A bench box keeps sample vials just above freezing, and this part closes it from above. Heights count from the ledge that the lid rests on.

- The ledge surrounds a foam rim, 152 x 134 mm with R12 corners, 6 mm high. The opening inside the rim is 122 x 106 mm with R11 corners.
- The box below the ledge is 170 x 152 mm with R12 corners.
- Vial caps reach 14 mm, and the tallest tubes 26 mm, within a central area of 107 x 91 mm.
- At most 59 mm high.
- It must stay on when the box is nudged, yet lift off with less than 5 N, also after the air inside has cooled from 22 to 5 °C.
- Heat gain under 2 W at 20 K.
- Water and 70% ethanol are used for wiping.
- Yearly need: 2,000.

Cooling air is the trap here. From 22 to 5 °C it loses 5.8 kPa, and over the rim's 0.020 m² a sealed lid could be held by more than 100 N. The lid therefore has to breathe.

Its outer recess is 153 x 135 mm, 0.5 mm clear of the rim along every side. The recess corners are R15.5 against the rim's R12, which squeezes the foam by 0.7 mm at four places only. I estimate 2 N to pull it off if air also leaks in where the lip rests on the ledge, to be tested. A 1.2 mm chamfer leads the corners on. The recess is 8 mm deep over a 6 mm rim, so the lip lands on the ledge first.

An inner recess as wide as the opening goes up to 27 mm, 1 mm over the tallest tube. The 42 mm height leaves a 15 mm roof, and the gain is about 1.2 W, air films left out.

Closed-cell polyethylene foam is routed from both sides: first the outside with its R5 top edge, then the recesses.

The model, in OpenSCAD:

```openscad
// Lid.

$fn = 96;

BOX_L = 170;
BOX_W = 152;
BOX_H = 123;
BOX_R = 12;
LEDGE_Z = 81;
RIM_L = 152;
RIM_W = 134;
CAVITY_L = 122;  // as the opening inside the rim
CAVITY_W = 106;
CAVITY_R = 11;
LID_H = BOX_H - LEDGE_Z;
LID_EDGE_R = 5;
SKIRT_H = 8;     // lip to step
HEADROOM = 27;   // lip to ceiling: the lid shuts over tubes 60 long
LID_PLAY = 0.5;  // air passes between skirt and rim along all four sides
SKIRT_R = 15.5;  // the skirt's rounder corners grip the rim by 0.7, behind a lead-in
LID_LEAD = 1.2;
BOX = [BOX_L, BOX_W, BOX_R];
SKIRT = [RIM_L + 2 * LID_PLAY, RIM_W + 2 * LID_PLAY, SKIRT_R];
CAVITY = [CAVITY_L, CAVITY_W, CAVITY_R];
eps = 0.01;

// Places its children at the corner centres of a rounded rectangle [length, width, radius]
module at_corners(size) {
    for (x = [-1, 1], y = [-1, 1])
        translate([x * (size[0] / 2 - size[2]), y * (size[1] / 2 - size[2]), 0])
            children();
}

// Recess from the lip up to the given depth
module recess(size, depth) {
    hull()
        at_corners(size)
            translate([0, 0, -eps])
                cylinder(h = depth + eps, r = size[2]);
}

// Flared opening of a recess
module lead_in(size, lead) {
    hull()
        at_corners(size)
            translate([0, 0, -eps])
                cylinder(h = lead + eps, r1 = size[2] + lead + eps, r2 = size[2]);
}

// Block with rounded corners and a rounded top edge
module shell(size, height, edge_r) {
    hull()
        at_corners(size)
            rotate_extrude()
                hull() {
                    square([size[2], height - edge_r]);
                    square([size[2] - edge_r, height]);
                    translate([size[2] - edge_r, height - edge_r])
                        circle(r = edge_r);
                }
}

module lid() {
    difference() {
        shell(BOX, LID_H, LID_EDGE_R);
        // The outer recess grips the rim, the inner one clears the caps
        recess(SKIRT, SKIRT_H);
        lead_in(SKIRT, LID_LEAD);
        recess(CAVITY, HEADROOM);
    }
}

lid();
```
